This part turns a piston's stroke into the motion of three gripper jaws, at 90°, 210° and 330°. It sinks 4 mm and each jaw must close 4 mm. Datum: the central axis and the floor of the jaw slots, wedge raised.

- Each jaw has a T-groove sloping 45° down and outward. Square to the slope, from the axis at height 4.5, the jaw's face lies at 6.3 and the groove's bearing faces at 8.77 and 11.83. The neck is 4.1 wide, the room behind it 6.7, with 0.5 radii behind the lips.
- The room between the jaws is 20 mm across, under a cover at 12.5.
- Below the floor is a 12 H7 bore, 8 deep, with an O-ring.
- The piston's seat is 11 below the floor, held by an M5 screw.

Thrust: 1,182 N down, 1,272 N up. Fitted from above, into waiting jaws. Greased; 1,200 a year.

Rod and hooks must share one axis, so I make them in one piece: turned from 16MnCr5 bar, milled to three hooks, case-hardened, then ground on rod and ramps.

At 45° the jaws move as far as the wedge. Each hook has a 3 mm web and a head 5.6 mm wide, with faces at 8.8 and 11.8 mm for 0.06 mm of play in the groove. The head overlaps each lip by 0.75 mm. The roots under it carry the grip and have 0.5 mm radii.

The head is 7 mm high and 26.5 mm across the hooks, whose tips taper to find their grooves. The hub's corners are cut back to clear the 20 mm room.

The rod is 11.97 mm in diameter and 15.5 mm long, reaching the piston's seat. A 20° cone on its end passes the O-ring, and a relief under the head lets the grinding wheel run out. A 4 mm hole in the top gives assembly a hold.

The model, in CadQuery:

```python
"""Wedge: its origin is on the axis under the head, 4.5 above the floor of the jaw slots when raised; ramps are measured square to their slope from there."""

import math
import cadquery as cq

M5 = (5, 0.8, 4.2)
DRILL_POINT = 140
SEAL_LEAD_ANGLE = 20  # of every cone that an O-ring passes
SEAL_LEAD_SLOPE = math.tan(math.radians(SEAL_LEAD_ANGLE))
JAW_ANGLES = (90, 210, 330)
FLANK_ANGLES = tuple(a - 60 for a in JAW_ANGLES)
STROKE = 4
RAMP_ANGLE = 45  # jaw travel equals piston travel
SLOT_Z = 31  # floor of the guides
BORE_TOP = 23
ROD_BORE_D = 12
ROD_SEAT_DEPTH = 3
WEDGE_Z, WEDGE_H = SLOT_Z + STROKE + 0.5, 7
WEDGE_D = 26.5  # the hooks end in narrow tips, which drop into the mouths of the jaws' grooves
HOOK_LEAD_L, HOOK_LEAD_W = 1, 0.3
PICK_D, PICK_DEPTH = 4, 4  # for an inside gripper at assembly
HUB_RAMP, HOOK_INNER, HOOK_OUTER = 6, 8.8, 11.8
HUB_FLAT_R, HOOK_W, WEB_W, HOOK_CHAMFER = 8, 5.6, 3, 0.4
HOOK_ROOT_R = 0.5  # under the hooks and behind the jaws' lips, ground smooth with the ramps
ROD_D = ROD_BORE_D - 0.03
ROD_L = WEDGE_Z - BORE_TOP + ROD_SEAT_DEPTH
ROD_LEAD_IN, RELIEF_D, RELIEF_W = 1.2, 11.4, 1
ROD_THREAD, ROD_DRILL_DEPTH = 7.5, 10
LEAN = math.radians(RAMP_ANGLE)
HOOK_TIP = WEDGE_D / 2 * math.sin(LEAN)  # along the slope


def polar(radius, angle, across=0):
    """The point at that radius and angle, moved sideways (anticlockwise) by across."""
    c, s = math.cos(math.radians(angle)), math.sin(math.radians(angle))
    return (radius * c - across * s, radius * s + across * c)


def both_sides(half):
    """A section that is symmetric about its y axis, from the points of its right half."""
    return half + [(-x, y) for x, y in reversed(half)]


def point_length(d):
    return d / 2 / math.tan(math.radians(DRILL_POINT / 2))


def hole(d, depth, drill_d=0, drill_depth=0, mouth_d=0):
    """A hole down from z = 0: d to depth, its pointed drilling below if it is tapped or reamed, and a 90 degree mouth."""
    mouth = [(mouth_d / 2, 0), (d / 2, (d - mouth_d) / 2)] if mouth_d else [(d / 2, 0)]
    drilling = [(drill_d / 2, -depth), (drill_d / 2, -drill_depth)] if drill_d else []
    tip = (0, -(drill_depth or depth) - point_length(drill_d or d))
    return (
        cq.Workplane("XZ")
        .polyline([(0, 0), *mouth, (d / 2, -depth), *drilling, tip])
        .close()
        .revolve(360, (0, 0), (0, 1))
    )


def tapped(thread, depth, drill_depth, mouth_d=0):
    return hole(thread[0], depth, thread[2], drill_depth, mouth_d)


def ramp_plane(angle=0):
    """A plane across a hook: x runs across the jaw, y square to the ramps, z along the slope."""
    return cq.Plane(
        origin=(0, 0, 0),
        xDir=(*polar(0, angle, 1), 0),
        normal=(*polar(math.sin(LEAN), angle), -math.cos(LEAN)),
    )


def ramp_face(height, angle=0):
    """The plane of a ramp at that height: x runs down the slope, y across the jaw."""
    across = ramp_plane(angle)
    return cq.Plane(origin=across.yDir * height, xDir=across.zDir, normal=across.yDir)


def hub_corner(angle):
    """The corner of the hub's three-sided foot that lies beyond the flat at that angle."""
    apex_r = 2 * HUB_RAMP / math.cos(LEAN)
    half = (apex_r - HUB_FLAT_R) * math.tan(math.radians(30))
    return [polar(HUB_FLAT_R, angle, -half), polar(apex_r, angle, -half), polar(apex_r, angle, half), polar(HUB_FLAT_R, angle, half)]


rod_end_r = ROD_D / 2 - ROD_LEAD_IN * SEAL_LEAD_SLOPE

# turned blank: head, grinding relief and rod
wedge = (
    cq.Workplane("XZ")
    .polyline([
        (0, -ROD_L), (rod_end_r, -ROD_L), (ROD_D / 2, ROD_LEAD_IN - ROD_L), (ROD_D / 2, -RELIEF_W), (RELIEF_D / 2, -RELIEF_W),
        (RELIEF_D / 2, 0), (WEDGE_D / 2, 0), (WEDGE_D / 2, WEDGE_H), (0, WEDGE_H),
    ])
    .close()
    .revolve(360, (0, 0), (0, 1))
)

# three ramps, each of which leaves a T-shaped hook standing on its web
outline = both_sides([
    (HOOK_W / 2 - HOOK_CHAMFER, HOOK_OUTER), (HOOK_W / 2, HOOK_OUTER - HOOK_CHAMFER), (HOOK_W / 2, HOOK_INNER),
    (WEB_W / 2, HOOK_INNER), (WEB_W / 2, HUB_RAMP), (WEDGE_D, HUB_RAMP), (WEDGE_D, HUB_RAMP + WEDGE_D),
])
hook_roots = cq.selectors.BoxSelector(
    (-WEB_W / 2 - 0.1, HOOK_INNER - 0.1, -1), (WEB_W / 2 + 0.1, HOOK_INNER + 0.1, 1)
)
waste = cq.Sketch().polygon(outline + outline[:1]).vertices(hook_roots).fillet(HOOK_ROOT_R).reset()

# the hook's tip tapers to find its groove
tip = [(HOOK_TIP - HOOK_LEAD_L, HOOK_W / 2), (HOOK_TIP, HOOK_W / 2 - HOOK_LEAD_W), (HOOK_TIP, HOOK_W / 2)]

for angle in JAW_ANGLES:
    wedge = wedge.cut(cq.Workplane(ramp_plane(angle)).placeSketch(waste).extrude(WEDGE_D, both=True))
    wedge = wedge.cut(
        cq.Workplane(ramp_face(HUB_RAMP, angle))
        .polyline(tip).close()
        .polyline([(x, -y) for x, y in tip]).close()
        .extrude(HOOK_OUTER - HUB_RAMP)
    )

# the hub's corners are cut back to clear the wall of the wedge room
for angle in FLANK_ANGLES:
    wedge = wedge.cut(cq.Workplane("XY").polyline(hub_corner(angle)).close().extrude(WEDGE_H))

wedge = wedge.cut(
    tapped(M5, ROD_THREAD, ROD_DRILL_DEPTH).rotate((0, 0, 0), (1, 0, 0), 180).translate((0, 0, -ROD_L))
)
wedge = wedge.cut(hole(PICK_D, PICK_DEPTH).translate((0, 0, WEDGE_H)))

result = wedge
```
